The left front wheel of a 1.1 kg model car steers in a knuckle, and this part holds that knuckle between the suspension arms. Origin where the kingpin axis crosses the wheel axis; x forward, y outboard, z up.
- Knuckle: 18.4 mm high, 12.6 mm barrel along y, starting at y −3.3. It turns on two 3 x 4 mm shoulder screws on the z axis. Its steering arm points rearward.
- Its stop lugs, above and below the barrel, must meet this part at 31 and 23 degrees of lock.
- A half-shaft, 8.6 mm across its pins, comes in from inboard.
- Lower arm: a fork 9.3 mm wide inside, 2 mm pin along x at y −6.5, z −13.5.
- Upper link: 3.8 mm eye centred on x 0.5, at y −9, z 18.5, on a shoulder screw with a 2.2 x 4.5 tapping thread pointing forward.
- A 50 N knock on the tyre, 14 mm outboard.
- 200 a year.

The knuckle needs a jaw above and below it, with the rear left open for the steering arm, so the part is a C. A wall 4 mm thick joins the jaws ahead of the barrel, and a 2.4 mm flange closes the inboard side. The flange has a window 13.6 mm high for the half-shaft.

That flange is also the steering stop. A 50 N knock makes 50 x 14 = 700 N mm about the kingpins. Two lugs bearing about 4 mm out press on it with some 88 N each. For such blows I want glass-filled nylon, moulded in one piece without layers.

The mould opens along x. Both suspension holes run that way and come straight from it, so it needs no slides; only the kingpin holes, 3.2 mm, are drilled afterwards. The foot is a 9 mm long barrel that fits the fork with 0.15 mm each side. The link's lug begins at x 2.5, just ahead of the eye.

The model, in CadQuery:

```python
"""Left carrier. The C that carries a front knuckle on its kingpins; hand 1 has the wheel at +y."""

from math import atan2, degrees, dist, radians, tan
import cadquery as cq

DRAFT = 0.7
PLAY = 0.1
PILOT = 1.7
HINGE_BORE = 2.2
SHOULDER_L = 4.0
EYE_BORE = 3.2
TYRE_R = 35.5
ARM_OUT = (59.5, 22)
LINK_OUT = (57, 54)
HUB = (66, TYRE_R)
BARREL_R = 2.7
FORK_GAP = 4.5
TOWER_U = 2.5
KNUCKLE_H = 9.2
LUG_D = 5.8
LUG_TO = 7.5
CARRIER_BACK, CARRIER_PARTING, JAW_W = (8.6, 12.6), 3, 6.6
CARRIER_FLANGE, CARRIER_WINDOW = 2.4, 6.8  # inboard of the jaws, round the half-shaft
JAW_DRAFT = 0.5  # of the knuckle's room in a carrier


def from_parting(body, points, *reaches):
    """Adds a polygon extruded from the mould's parting, each way with draft."""
    for reach in reaches:
        body = body.polyline(points).close().extrude(reach, taper=DRAFT)
    return body


def bar(plane, a, b, width):
    """A round-ended bar between two centres."""
    angle = degrees(atan2(b[1] - a[1], b[0] - a[0]))
    return plane.moveTo((a[0] + b[0]) / 2, (a[1] + b[1]) / 2).slot2D(dist(a, b) + width, width, angle)


LOWER = ARM_OUT[0] - HUB[0], ARM_OUT[1] - HUB[1]  # (y, z) of the two suspension pivots, from the origin
UPPER = LINK_OUT[0] - HUB[0], LINK_OUT[1] - HUB[1]
JAW_Z = KNUCKLE_H + PLAY, KNUCKLE_H + SHOULDER_L - PLAY

(inner, outer), side, (back, end) = JAW_Z, JAW_W / 2, CARRIER_BACK
flange = -side - CARRIER_FLANGE
hem = LOWER[1] + BARREL_R + 0.4  # the flange stops above the lower arm's fork
reaches = end - CARRIER_PARTING, -FORK_GAP - CARRIER_PARTING

# Jaws, then the flange inboard of them
body = from_parting(
    cq.Workplane("YZ", origin=(CARRIER_PARTING, 0, 0)),
    [(-side, -outer), (side, -outer), (side, outer), (-side, outer)],
    *reaches,
)
body = body.faces("<X").edges(">Y").chamfer(2.5)
body = from_parting(body, [(flange, hem), (0, hem), (0, outer), (flange, outer)], *reaches)

# The foot ends in the barrel that the lower arm forks round
foot_reaches = FORK_GAP - CARRIER_PARTING, -FORK_GAP - CARRIER_PARTING
foot = from_parting(
    cq.Workplane("YZ", origin=(CARRIER_PARTING, 0, 0)),
    [(-side, hem + 1), (flange + 0.2, hem + 1), (-8.2, -11.5), (-4.7, -15.4), (0.3 - side, 0.2 - outer)],
    *foot_reaches,
)
for reach in foot_reaches:
    foot = foot.moveTo(*LOWER).circle(BARREL_R).extrude(reach, taper=DRAFT)
hinge = cq.Workplane("YZ", origin=(-FORK_GAP, 0, 0)).moveTo(*LOWER).circle(HINGE_BORE / 2).extrude(2 * FORK_GAP)
body = body.union(foot).cut(hinge)

# Lug for the upper link's screw
lug_plane = cq.Workplane("YZ", origin=(TOWER_U, 0, 0))
lug = (
    bar(lug_plane, (-4, 11), UPPER, 4.4)
    .extrude(LUG_TO - TOWER_U, taper=DRAFT)
    .moveTo(*UPPER)
    .circle(LUG_D / 2)
    .extrude(LUG_TO - TOWER_U, taper=DRAFT)
)
pilot = cq.Workplane("YZ", origin=(TOWER_U, 0, 0)).moveTo(*UPPER).circle(PILOT / 2).extrude(LUG_TO - TOWER_U)
body = body.union(lug).cut(pilot)

# The knuckle's room between the jaws, and the half-shaft's window in the flange
depth = back + FORK_GAP
grow = depth * tan(radians(JAW_DRAFT))  # the room is widest at its mouth
for inboard, half in ((-side, inner), (2 * flange, CARRIER_WINDOW)):
    room = (
        cq.Workplane("YZ", origin=(-FORK_GAP, 0, 0))
        .moveTo((2 * side + inboard) / 2, 0)
        .rect(2 * side - inboard + 2 * grow, 2 * (half + grow))
        .extrude(depth, taper=JAW_DRAFT)
    )
    body = body.cut(room)

body = body.cut(cq.Workplane("XY").circle(EYE_BORE / 2).extrude(outer, both=True))

result = body
```
